- Stops fat and slices thrown forward and to the right by a round knife on a moving arm.
- Datum: arm's centre line, front face and top. The arm is 58 mm high; its right face is at x = 132.
- The knife edge is 29 mm below the top. Screen at least 100 mm below that in front; on the right also 80 mm above the top.
- A knife head 103 mm wide juts forward at the centre, its underside 58 mm down. A screw head stands 2.2 mm out of each side of it, 57 mm ahead of the front face and level with the top.
- Two 5 mm pins on top, 13 mm behind the front face at x = −118 and 116, with collars 2 mm high; pin tops at 11 mm.
- A metal sensor at x = 100, 27 mm back, face 1.2 mm up, range 2 mm, must see that the shield is on and notice it being pushed up.
- An 18 mm round knob housing sticks out of the right face, 89 mm back and 38 mm down.
- Off nightly without tools. 200 a year.

If it hangs by its own weight, it comes off by hand and can also give way when it meets something. So two tabs fold back over the arm, with 5.6 mm holes that drop over the pins and rest on the collars. The right tab lies 0.8 mm above the sensor. The sensor's 2 mm range is for mild steel; on 304 it is about 1.5 mm, so a push of about 0.8 mm under the right end takes the tab out of range.

That sensor alone would miss a push under the left end. The left tab would have to rise about 8 mm to open the sensor's gap by 0.7 mm, and the right side binds on the arm after about 2 mm, so a hand there could be crushed. So the left tab is 38 mm wide too, from x = −128 to −90, and lies 0.8 mm above a second sensor like the first, at x = −102, 27 mm back. A push of about 0.8 mm under the left end takes it out of range, before the right side binds. The arm's designer is asked to fit that sensor, with 4.76 mm plate in the roof for its M8 × 1 thread, as on the right, and the controller's designer to let either sensor stop the lift. The lift mustn't run until both are done.

It is 1.21 mm 304 sheet, laser-cut and bent, hanging 0.3 mm off the arm. The front panel drops to 92 mm below the arm's top, then slopes back toward the meat and ends at 150 mm. The right side rises to 92 mm above the top.

A notch 107 mm wide clears the knife head. It goes 12 mm below the head, and the slot for the knob housing is 10 mm taller than that housing needs, so the shield can rise off its pins. That slot is open to the rear, so the shield then pulls forward by 48 mm and drops away. At 52 mm the notch would catch the screws in the knife head's sides. Two narrow slits flank the notch. Cut edges are broken by 0.2 mm, those of the slot for the knob housing too.

CAD program (build123d, mm):

```python
"""Splash shield. Hangs on two pins by its own weight, and comes off without a tool. A sensor under each tab is to tell the controller that it is on,
and either one is to stop the lift as soon as the meat plate, or anything else, pushes its end up.
The arm's centre line is at x = 0, its front face at y = -335 and its top at z = 950; y runs back and z up."""

import math
from build123d import *

UP = (0, 0, 1)
RIGHT = (1, 0, 0)
BACK = (0, 1, 0)
ADD, CUT = Mode.ADD, Mode.SUBTRACT


def at(point, way=UP, x=None):
    """A place whose z points along way; a screw's head lies on that side."""
    return Location(Plane(origin=point, z_dir=way, x_dir=x or (BACK if abs(Vector(way).X) > 0.95 else RIGHT)))


G18 = 1.21
G16 = 1.52
G14 = 1.9
G11 = 3.04
P5 = 4.76
EDGE_BREAK = 0.2  # ground on the cut edges of sheet that a hand meets, where the piece is too large to tumble
SEAM = 0.35  # two flanges nearer than this close a seam
BEND = {G18: 1.5, G16: 2, G14: 2, G11: 4, P5: 6}  # inside radius
FILTER_THICK = 8
ARM_Z = (892, 950)
ARM_FRONT = -335
ARM_HALF = 127
TRAY_HALF = 50
HEAD_TRAY_Z = 900
SHIELD_LEFT, SHIELD_KNEE, SHIELD_HEM = -133, 858, (-311, 800)
SHIELD_PLAY, SHIELD_RISE, SHIELD_SLIT = 0.3, 10, (86, 897, 2)  # off the arm; until it is off its pins; half length, height and width
SHIELD_COLLAR, SHIELD_TAB_END, SHIELD_TABS = 2, -300, [(-128, -90), (86, 124)]  # each tab lies over a pin and a sensor
SHIELD_PINS = [Pos(x, -322, ARM_Z[1]) for x in (-118, 116)]
HOOD_PLAY = 0.1
HOOD_HALF = TRAY_HALF + HOOD_PLAY + G16
FEELER_Y = -246
FEELER_Z = 912
PLUNGER = at((ARM_HALF + P5, FEELER_Y, FEELER_Z), RIGHT)
PLUNGER_D = 18


def shape(corners):
    """A face through corners (u, v); a third number rounds that corner."""
    points, runs = [Vector(*c[:2]) for c in corners], []
    for k, (corner, p) in enumerate(zip(corners, points)):
        a, b = (points[k - 1] - p).normalized(), (points[(k + 1) % len(points)] - p).normalized()
        if len(corner) > 2 and corner[2]:
            half = math.radians(a.get_angle(b)) / 2
            reach = corner[2] / math.tan(half)
            runs.append((p + a * reach, p + (a + b).normalized() * corner[2] * (1 / math.sin(half) - 1), p + b * reach))
        else:
            runs.append((p,))
    edges = []
    for run, after in zip(runs, runs[1:] + runs[:1]):
        edges += [Edge.make_three_point_arc(*run)] if len(run) > 1 else []
        edges += [Edge.make_line(run[-1], after[0])] if (run[-1] - after[0]).length > 1e-6 else []
    return Face(Wire(edges))


def rect(u0, u1, v0, v1, radius=0):
    return [(u0, v0, radius), (u1, v0, radius), (u1, v1, radius), (u0, v1, radius)]


def prism(plane, corners, start, end, mode=ADD):
    """Sketches corners on plane and extrudes them from start to end."""
    with BuildSketch(Plane(plane).offset(start) if isinstance(plane, Location) else plane.offset(start)) as sketch:
        add(shape(corners))
    extrude(sketch.sketch, amount=end - start, mode=mode)


def along_y(corners, y0, y1, mode=ADD):
    prism(Plane.XZ, corners, -y1, -y0, mode)


def rounds(places, d, z0, z1, mode=ADD):
    """A cylinder from z0 to z1 at each place, or at each (x, y)."""
    with Locations(*[(p if isinstance(p, Location) else Pos(*p)) * Pos(0, 0, (z0 + z1) / 2) for p in places]):
        Cylinder(d / 2, abs(z1 - z0), mode=mode)


def break_edges(part, thick, size, where=lambda point: True):
    """Chamfers the edges where a sheet's faces meet its cut rim, but not round holes. Size 0 leaves them as the laser cuts them."""
    if size:
        sides = {}
        for face in part.faces():
            for edge in face.edges():
                sides.setdefault(edge, []).append(face.normal_at(edge @ 0.5))
        square = [edge for edge, normals in sides.items() if abs(normals[0].dot(normals[-1])) < 0.1]
        if edges := [edge for edge in square if not edge.is_closed and abs(edge.length - thick) > 1e-3 and where(edge @ 0.5)]:
            chamfer(edges, size)


def fold(panels, thick, side, edge_break=0):
    """Sheet metal from the corners of its panels, (x, y, z) or (x, y, z, radius). The metal lies toward side of the first panel.
    Each later panel is bent from an earlier one along its own first edge, with reliefs where the bend ends inside the sheet.
    Edges at a bend or inside a seam, which no belt reaches, take no edge break."""
    radius, sheets, bends = BEND[thick], [], []
    for corners in panels:
        points = [Vector(*c[:3]) for c in corners]
        sheet = dict(corners=corners, points=points, cuts=[], roots=[], winding=sum((a.cross(b) for a, b in zip(points, points[1:] + points[:1])), Vector()).normalized())
        sheet["normal"] = sheet["winding"] * math.copysign(1, sheet["winding"].dot(Vector(side)))
        start, way, length = points[0], (points[1] - points[0]).normalized(), (points[1] - points[0]).length
        for parent in sheets:
            for a, b in zip(parent["points"], parent["points"][1:] + parent["points"][:1]):
                lo, hi = sorted((p - start).dot(way) for p in (a, b))
                if "plane" in sheet or max((p - start).cross(way).length for p in (a, b)) > 1e-3 or min(hi, length) - max(lo, 0) < 1:
                    continue
                out, on_ward = (b - a).normalized().cross(parent["winding"]), sheet["winding"].cross(way)
                angle, pivot = out.get_angle(on_ward), out.cross(on_ward).normalized()
                sheet["normal"] = parent["normal"].rotate(Axis((0, 0, 0), pivot), angle)
                sheet["plane"] = Plane(start, way, sheet["normal"])
                inward = on_ward.dot(parent["normal"]) > 0
                back = (radius + thick * inward) * math.tan(math.radians(angle / 2))
                band = lambda s0, s1, deep, toward: [start + way * s + toward * t for s, t in ((s0, -0.01), (s1, -0.01), (s1, deep), (s0, deep))]
                ends = [(lo - 0.01, None) if lo > -4 * thick - back else (0, -1), (hi + 0.01, None) if hi < length + 4 * thick + back else (length, 1)]
                parent["cuts"] += [band(ends[0][0], ends[1][0], back, -out)]
                parent["cuts"] += [band(s, s + sense * 1.5 * thick, back + thick, -out) for s, sense in ends if sense]
                sheet["cuts"].append(band(-3 * back, length + 3 * back, back, on_ward))
                bends.append((parent, sheet, start - out * back, start + on_ward * back, way, pivot, angle, radius + thick if inward else -radius))
        sheet.setdefault("plane", Plane(start, way, sheet["normal"]))
        sheets.append(sheet)
    for sheet in sheets:
        flat = lambda p: tuple(sheet["plane"].to_local_coords(p))[:2]
        with BuildSketch(sheet["plane"]) as sketch:
            add(shape([(*flat(p), *c[3:]) for p, c in zip(sheet["points"], sheet["corners"])]))
            for cut in sheet["cuts"]:
                add(shape([flat(p) for p in cut]), mode=CUT)
        sheet["face"] = sketch.sketch
    for parent, sheet, leaves, lands, way, pivot, angle, centre in bends:
        spans = [[(Vector(v) - p).dot(way) for v in s["face"].vertices() if (Vector(v) - p).cross(way).length < 1e-3] for s, p in ((parent, leaves), (sheet, lands))]
        lo, hi = max(map(min, spans)), min(map(max, spans))
        edge = Face(Wire.make_polygon([leaves + way * s + parent["normal"] * t for s, t in ((lo, 0), (hi, 0), (hi, thick), (lo, thick))]))
        revolve(edge, Axis(leaves + parent["normal"] * centre, pivot), angle)
        for s, p in ((parent, leaves), (sheet, lands)):
            s["roots"].append(Edge.make_line(p + way * lo, p + way * hi))
    slabs = [Solid.extrude(sheet["face"].face(), sheet["normal"] * thick) for sheet in sheets]
    for sheet, slab in zip(sheets, slabs):
        off_bends = lambda point: all(root.distance_to(point) > 3 * thick for root in sheet["roots"])
        off_seams = lambda point: all(other.distance_to(point) > SEAM for other in slabs if other is not slab)
        with BuildPart(mode=Mode.PRIVATE) as panel:
            add(slab)
            break_edges(panel.part, thick, edge_break, lambda point: off_bends(point) and off_seams(point))
        add(panel.part)


edge_break = EDGE_BREAK

x0, x1, y, notch = SHIELD_LEFT, PLUNGER.position.X + SHIELD_PLAY + G18, ARM_FRONT - SHIELD_PLAY - G18, HOOD_HALF + 2
top, low, r = ARM_Z[1] + SHIELD_COLLAR + G18, HEAD_TRAY_Z - FILTER_THICK - SHIELD_RISE - 2, PLUNGER_D / 2 + SHIELD_PLAY
(half, slit_z, slit), rim = SHIELD_SLIT, ARM_Z[1] - 1
left, right = ([(b, y, rim), (b, y, top), (a, y, top), (a, y, rim)] for a, b in SHIELD_TABS)
slot = [(-213.4, FEELER_Z + r), (FEELER_Y - r, FEELER_Z + r, r), (FEELER_Y - r, FEELER_Z - r - SHIELD_RISE, r), (-215, FEELER_Z - r - SHIELD_RISE)]  # for the knob housing, open to the rear
side = [(y, SHIELD_KNEE + 2), (y, rim), (-330, 956), (-270, 1030, 3), (-291, 1036, 1), (-291, 1042, 1), (-250, 1042, 20), (-219, 1028, 8), (-212, 947, 40), *slot, (-219, 822, 15), (-262, 798, 15), (SHIELD_HEM[0], SHIELD_HEM[1], 2)]
with BuildPart() as shield:
    fold([[(x0, y, SHIELD_KNEE), (x1, y, SHIELD_KNEE), (x1, y, rim), *right, (notch, y, rim), (notch, y, low, 2), (-notch, y, low, 2), (-notch, y, rim), *left, (x0, y, rim, 3)],
          [(x0, y, SHIELD_KNEE), (x1 - 2, y, SHIELD_KNEE), (x1 - 2, *SHIELD_HEM), (x0, *SHIELD_HEM, 3)],
          [(x1, *c) for c in side],
          *([(a, y, top), (b, y, top), (b, SHIELD_TAB_END, top, 4), (a, SHIELD_TAB_END, top, 4)] for a, b in SHIELD_TABS)], G18, BACK, edge_break)
    along_y(rect(-half, half, slit_z - slit / 2, slit_z + slit / 2, slit / 2), y, y + G18, CUT)
    break_edges(shield.part, G18, edge_break, lambda point: abs(point.X) < half + 1 and abs(point.Z - slit_z) < slit)
    rounds(SHIELD_PINS, 5 + 2 * SHIELD_PLAY, SHIELD_COLLAR, SHIELD_COLLAR + G18, CUT)

result = shield.part
```
